- Lies between a servo motor's flat frame and the hollow cast base of its power connector; keeps coolant out to IP67.
- All positions run from the connector's centre, "front" being toward the shaft end.
- The base's foot is 46.5 mm wide and reaches 23.3 to the front and 33.5 to the rear, with 4 mm corners. Its side and front walls are 2.5 thick, and the four corner screws stand in bores 6.2 wide at the foot.
- Four M3 screws on a 34.9 mm square. Two more pass through round earthing pads, 6.4 across and 0.85 high, at 16 either side and 26.5 to the rear. The pads must touch bare frame.
- Leads rise through an opening 26 wide, from 4 in front to 21 behind, then 14 wide to 28 behind. It has 6 mm corners and a 0.5 mm chamfer.
- An earth lug on the frame, 13 to the left and 8.5 in front, needs 4 mm all round.
- 10,000 pieces a year.

The earthing pads set the thickness. They bottom on the frame at 0.85 mm, so a 1 mm nitrile sheet is squeezed by 15% and cannot be crushed further there. Nitrile stands the coolant, and a steel-rule die cuts the whole shape from sheet.

Each pad passes through a 7 mm hole, 0.3 mm clear all round, so no rubber creeps under the metal contact. Between these holes and the edges at least 3.5 mm of rubber remains.

The outline is the base's own. One window serves leads and lug: about 40 mm wide in the middle, stepped in round the four corner screws, with a 17 mm wide tail that runs 29.5 mm to the rear over the narrow end of the frame's opening. The rubber along the sides is 3.2 mm wide, of which the base's wall squeezes 2.5 mm. The corner holes are 3.4 mm and keep about 3 mm of rubber toward the window. The base's 6.2 mm bores leave only 1.7 mm of that squeezed at the front pair, and 1.1 mm at the rear pair, where the frame's opening cuts in. These are the narrowest seals, and coolant can reach them down the screws. A wider gasket would not help, as the bores and the opening set these widths. So the heads of the four corner screws, washers included, must be covered with coolant-proof sealant once they are tight, and an immersion test to IP67 must still show that the base stays dry inside.

The part in OpenSCAD (millimetres):

```openscad
// Base gasket.

$fn = 96;

GASKET_SHEET = 1;
DRAFT = 1;
CLEAR_3 = 3.4;
POWER_FLANGE = 44.5;  // MS3102A24-10P
POWER_HOLES = 34.9;
BASE_H = 30;
BASE_WALL = 2.5;
BASE_BOSS = 8;
FOOT_L = 33.5;
FOOT_SCREW = [16, 26.5];
FOOT_PAD_D = 6.4;  // two bare pads reach through the gasket to bare spots on the frame, and earth the base
HOOD_W = 22;
HOOD_L = 32;
eps = 0.01;

function square_points(pitch) =
    [for (p = [[1, 1], [-1, 1], [-1, -1], [1, -1]]) p * pitch / 2];

FOOT_SCREWS = [for (i = [1, -1]) [i * FOOT_SCREW.x, -FOOT_SCREW.y]];

function unit(v) = v / norm(v);
function xy(p) = [p.x, p.y];

// The arc that rounds the right-angled corner p, coming from a and going on to b.
function corner(a, p, b) =
    let (
        r = p.z,
        u = unit(xy(a) - xy(p)),
        v = unit(xy(b) - xy(p)),
        centre = xy(p) + r * (u + v),
        steps = $fn / 4
    )
    [for (i = [0:steps]) centre - r * (v * cos(90 * i / steps) + u * sin(90 * i / steps))];

// A right-angled polygon of [x, y, corner radius] points.
module outline(points) {
    n = len(points);
    polygon([
        for (i = [0:n - 1])
            each corner(points[(i + n - 1) % n], points[i], points[(i + 1) % n])
    ]);
}

function oblong(x0, x1, y0, y1, radius) =
    [[x1, y0, radius], [x1, y1, radius], [x0, y1, radius], [x0, y0, radius]];

// The whole outline from its right half, which runs upward.
function mirrored(right) = concat(
    right,
    [for (i = [len(right) - 1:-1:0]) [-right[i].x, right[i].y, right[i].z]]
);

function lean(length, angle = DRAFT) = length * tan(angle);

BASE_HALF = POWER_FLANGE / 2 + 0.5 + lean(BASE_H);
PAD_HOLE = FOOT_PAD_D + 0.6;

module base_footprint() {
    outline(oblong(-BASE_HALF, BASE_HALF, -FOOT_L, BASE_HALF, 4));
}

module base_gasket_window() {
    wall = BASE_HALF - 3.2;
    boss = POWER_HOLES / 2 - BASE_BOSS / 2 - 0.8;
    hood = HOOD_W / 2 - BASE_WALL;
    outline(mirrored([
        [hood, BASE_WALL - HOOD_L, 2],
        [hood, -wall, 1],
        [boss, -wall, 2],
        [boss, -boss, 3],
        [wall, -boss, 2],
        [wall, boss, 2],
        [boss, boss, 3],
        [boss, wall, 2]
    ]));
}

module gasket() {
    difference() {
        linear_extrude(GASKET_SHEET)
            base_footprint();
        translate([0, 0, -eps])
            linear_extrude(GASKET_SHEET + 2 * eps) {
                base_gasket_window();
                for (p = square_points(POWER_HOLES))
                    translate(p) circle(d = CLEAR_3);
                for (p = FOOT_SCREWS)
                    translate(p) circle(d = PAD_HOLE);
            }
    }
}

gasket();
```
